We need the wiring duct that sits on the roof of the leftmost switchgear section. It carries control wires to the next section and lets warm air out. Datum: middle of the duct's length, at its front lower edge; y runs rearward, z up from the roof.

- The section ends at x = ±381. At the right the next duct continues, 500 mm deep. The left end closes the lineup.
- The roof has an opening 562 × 250 mm centred at y = 200.
- A flat lid lies at z = 98, held by M4 screws at x = 0, y = 13 and 487.
- A wire bundle is tied down at x = 200, at the rear edge of the roof opening.
- Free vent area: at least 15 000 mm², with no gap over 12.5 mm.

Indoor, dry air. The duct becomes a permanent part of the steel frame. Quantity: 120 a year.

The duct must be open to the right, shut to the left, and vented. One 3 mm DC01 sheet, laser-cut and folded, does all three without tooling.

Front and rear walls rise from the floor and turn inward as 22 mm lips at z = 98. The lips carry the lid and its two M4 threads. The length is 761 mm, so 0.5 mm stays free at each end.

The floor opening is 542 × 230 mm, 10 mm inside the roof's opening on every side. A 5.5 mm hole behind its rear edge takes the cable tie; two more such holes stand in the same row.

The left end is a flap of the floor, folded up between the walls. It leaves 6 mm at each side and under the lid, and reliefs 9 mm high at the lower corners, all below 12.5 mm.

Each long wall has 26 × 3 slots of 19 × 6.5 mm. At 114 mm² each, 156 slots give 17 800 mm².

The part in build123d (millimetres):

```python
"""End trough."""

from contextlib import nullcontext
from build123d import *
from build123d.topology import SkipClean

WIDE = 762
HOLE_PITCH = 25.4
PANEL_T = 3
M4 = 4
VENT_SLOT = (19, 6.5)
VENT_ROW_PITCH = 13.5
TROUGH_H = 101
TROUGH_VENT_Z = 60
TROUGH_COLUMNS = 26
TROUGH_D, TROUGH_LIP = 500, 22
TIE_HOLE = 5.5
TROUGH_TIES = [(x, 324) for x in (200, -240, 120)]
CUT = Mode.SUBTRACT
WAYS = {"x": (1, 0, 0), "y": (0, 1, 0), "z": (0, 0, 1)}


def across(axis, at):
    return {"x": Plane.YZ.offset(at), "y": Plane.XZ.offset(-at), "z": Plane.XY.offset(at)}[axis]


def push(sketch, axis, amount, mode):
    with SkipClean() if mode == CUT and len(sketch.faces()) > 8 else nullcontext():  # a field of slots leaves no faces to merge
        extrude(sketch, amount, dir=WAYS[axis], mode=mode)


def prism(axis, a, b, corners, mode=Mode.ADD):
    """An extruded outline; a third number rounds that corner."""
    points = [c[:2] for c in corners]
    if sum(p[0] * q[1] - p[1] * q[0] for p, q in zip(points, points[1:] + points[:1])) < 0:
        points.reverse()
    with BuildSketch(across(axis, a)) as outline:
        Polygon(*points, align=None)
        for u, v, radius in (c for c in corners if len(c) == 3):
            fillet(outline.vertices().sort_by_distance((u, v, 0))[0], radius)
    push(outline.sketch, axis, b - a, mode)


def block(x0, x1, y0, y1, z0, z1, mode=Mode.ADD):
    prism("z", z0, z1, [(x0, y0), (x1, y0), (x1, y1), (x0, y1)], mode)


def pads(axis, a, b, w, h, spots=((0, 0),), r=0, mode=Mode.ADD):
    with BuildSketch(across(axis, a)) as outline:
        with Locations(*spots):
            RectangleRounded(w, h, r) if r else Rectangle(w, h)
    push(outline.sketch, axis, b - a, mode)


def rounds(axis, a, b, d, spots=((0, 0),), mode=Mode.ADD):
    with BuildSketch(across(axis, a)) as outline:
        with Locations(*spots):
            Circle(d / 2)
    push(outline.sketch, axis, b - a, mode)


def holes(axis, a, b, d, spots=((0, 0),)):
    rounds(axis, a, b, d, spots, CUT)


def slots(axis, a, b, length, width, spots, angle=0, mode=CUT):
    with BuildSketch(across(axis, a)) as outline:
        with Locations(*spots):
            SlotOverall(length, width, rotation=angle)
    push(outline.sketch, axis, b - a, mode)


def bend_radius(t):
    return t if t < 6 else 1.25 * t if t < 12 else 1.6 * t


def folded(axis, a, b, t, path, radius=None):
    """Sheet of thickness t, bent along the middle line path."""
    points, left, right = [Vector(*p) for p in path], [], []
    ways = [(q - p).normalized() for p, q in zip(points, points[1:])]
    for point, before, after in zip(points, ways[:1] + ways, ways + ways[-1:]):
        shift = Vector(-(before + after).Y, (before + after).X) * (t / 2 / (1 + before.dot(after)))
        turn, inner = before.cross(after).Z, radius or bend_radius(t)
        radii = ((), ()) if abs(turn) < 1e-6 else ((inner,), (inner + t,)) if turn > 0 else ((inner + t,), (inner,))
        left.append(((point + shift).X, (point + shift).Y, *radii[0]))
        right.append(((point - shift).X, (point - shift).Y, *radii[1]))
    prism(axis, a, b, left + right[::-1])


def grid(centre, columns, rows, column_pitch, row_pitch):
    return [(centre[0] + (i - (columns - 1) / 2) * column_pitch, centre[1] + (k - (rows - 1) / 2) * row_pitch) for i in range(columns) for k in range(rows)]


def lid_screws():
    return [(0, 13), (0, TROUGH_D - 13)]


width = WIDE
columns = TROUGH_COLUMNS
end = -1

t, top, half, neck = PANEL_T, TROUGH_H - 1.5 * PANEL_T, width / 2 - 0.5, TROUGH_LIP + 2
with BuildPart() as duct:
    folded("x", -half, half, t, [(TROUGH_LIP, top), (t / 2, top), (t / 2, t / 2), (TROUGH_D - t / 2, t / 2), (TROUGH_D - t / 2, top), (TROUGH_D - TROUGH_LIP, top)])
    pads("z", 0, t, width - 220, 230, [(0, 200)], 20, CUT)
    holes("z", top - t, top + t, M4, lid_screws())
    if end:
        pads("z", 0, t, 6 * t, TROUGH_D - 4 * t, [(end * half, TROUGH_D / 2)], mode=CUT)
        folded("y", neck, TROUGH_D - neck, t, [(end * (half - 3 * t), t / 2), (end * (half - t / 2), t / 2), (end * (half - t / 2), 4 * t)])
        block(*sorted((end * (half - t), end * half)), 3 * t, TROUGH_D - 3 * t, 3 * t, top - 1.5 * t)
    if columns:
        holes("z", 0, t, TIE_HOLE, TROUGH_TIES)
        slots("y", 0, TROUGH_D, *VENT_SLOT, grid((0, TROUGH_VENT_Z), columns, 3, HOLE_PITCH, VENT_ROW_PITCH))

result = duct.part
```
